We need the upper deck of a quadcopter, 10,000 a year. It carries the battery on top and the video transmitter underneath. Datum: craft centre, nose toward -y, sizes in mm.

- It rests on four posts, M2 screws at (±9, -25) and (±9, 39.5).
- The transmitter hangs on four pillars, 3.5 across, M2 screws at (±10, -19) and (±10, 1).
- A rubber band over the battery hooks round the two pillars at y 1. Its runs pass the plate at x ±8, before and behind each pillar.
- Two camera cheeks stand up into it on tabs 6.4 x 1.5, at x ±8.75, centred on y -33.9. The lens, 9.7 across, tilts up to 35 degrees about an axis at y -36, 7.95 below the plate.
- Two 2.3 battery leads rise at the middle of the tail.
- Propellers of 38 radius turn at the plate's own height about (±50.2, ±50.2).

The battery presses down with up to 2.5 N.

The propellers shape the ends of this plate. They sweep at its own height, so it has rounded tail corners that stay 2.2 mm from the tips. Between the ends they stay well clear: the plate is about 27 mm wide at the front shoulders to take the front posts and pillars, and 15.2 mm at the waist to let the band's runs pass at x ±8.

I rout it from 1.5 mm phenolic laminate. With the whole 2.5 N midway between the posts, 64.5 mm apart, the moment is 40 N mm and the stress stays under 8 MPa, also where the 1.7 mm slots cut the waist. No slot crosses the middle of that span.

Two lugs, 5.4 mm wide, reach out at y 1 to hold the rear pillars. The band's runs come up beside the 7.6 mm half waist and are caught under the lugs.

The nose is notched, so the lens can tilt to 40 degrees before it touches. A second notch in the tail lets the battery leads up. The cheek slots, 7.5 x 1.6 mm with round ends, hold the tabs closely; screw holes are 2.2 mm.

The part in build123d (millimetres):

```python
"""Top plate."""

from build123d import *

M2_CLEAR = 2.2
PLATE_T = 1.5
NOSE = [(0, -36, 8.5), (9.85, -42.9, 1.5), (13.5, -19.3, 3)]
WAIST, LUG_R = 7.6, 2.7
POST_X = 9.0
POST_YS = (-25.0, 39.5)
POSTS = [(side * POST_X, y) for y in POST_YS for side in (-1, 1)]
VTX_PITCH, VTX_Y = 20.0, -9.0  # 20 x 20 mm board pattern
LUG_Y = VTX_Y + VTX_PITCH / 2
VTX_HOLES = [(side * VTX_PITCH / 2, VTX_Y + end * VTX_PITCH / 2) for end in (-1, 1) for side in (-1, 1)]
LUG_X = VTX_PITCH / 2 + LUG_R
TOP_HALF = [*NOSE, (WAIST, -5.5, 4), (WAIST, LUG_Y - LUG_R, 0.8), (LUG_X, LUG_Y - LUG_R, 2.6), (LUG_X, LUG_Y + LUG_R, 2.6),
            (WAIST, LUG_Y + LUG_R, 0.8), (WAIST, 15.5, 20), (11.9, 42.8, 2.2), (4.3, 40.1, 2), (0, 35.9, 3)]
WINDOW_HALF = [(3.7, -34.8, 1.5), (5.5, -33, 1.5), (5.5, -28.3, 1.5)]
SLOT_W, SLOT_X = 1.7, 4.6
SLOTS = [(0, -22.5, 5), (0, 10.5, 34.3), *[(side * SLOT_X, *run) for side in (-1, 1) for run in ((-19.3, 0.6), (16.8, 34.3))]]  # x, from y, to y
CHEEK_GAP = 16.0
TAB_Y = -33.9
TAB_SLOT_W = 1.6
TAB_SLOT_L = 7.5
CHEEK_X = (CHEEK_GAP + PLATE_T) / 2


def rounded(corners):
    """A face inside corners (x, y, radius)."""
    with BuildSketch(mode=Mode.PRIVATE) as sketch:
        with BuildLine():
            FilletPolyline(*[c[:2] for c in corners], radius=[c[2] for c in corners], close=True)
        make_face()
    return sketch.sketch


def both_sides(half):
    """The corners of a half outline and their mirror images in x = 0."""
    return [*half, *[(-x, y, r) for x, y, r in reversed(half) if x]]


def long_slots():
    with BuildSketch(mode=Mode.PRIVATE) as sketch:
        for x, start, end in SLOTS:
            with Locations((x, (start + end) / 2)):
                SlotOverall(end - start, SLOT_W, rotation=90)
    return sketch.sketch


def nose_openings():
    """The window over the camera and the slots for the cheeks' tabs."""
    with BuildSketch(mode=Mode.PRIVATE) as sketch:
        add(rounded(both_sides(WINDOW_HALF)))
        with Locations((-CHEEK_X, TAB_Y), (CHEEK_X, TAB_Y)):
            SlotOverall(TAB_SLOT_L, TAB_SLOT_W, rotation=90)
    return sketch.sketch


with BuildPart() as plate:
    with BuildSketch():
        add(rounded(both_sides(TOP_HALF)))
        add(nose_openings(), mode=Mode.SUBTRACT)
        add(long_slots(), mode=Mode.SUBTRACT)
        with Locations(*POSTS, *VTX_HOLES):
            Circle(M2_CLEAR / 2, mode=Mode.SUBTRACT)
    extrude(amount=PLATE_T)

result = plate.part
```
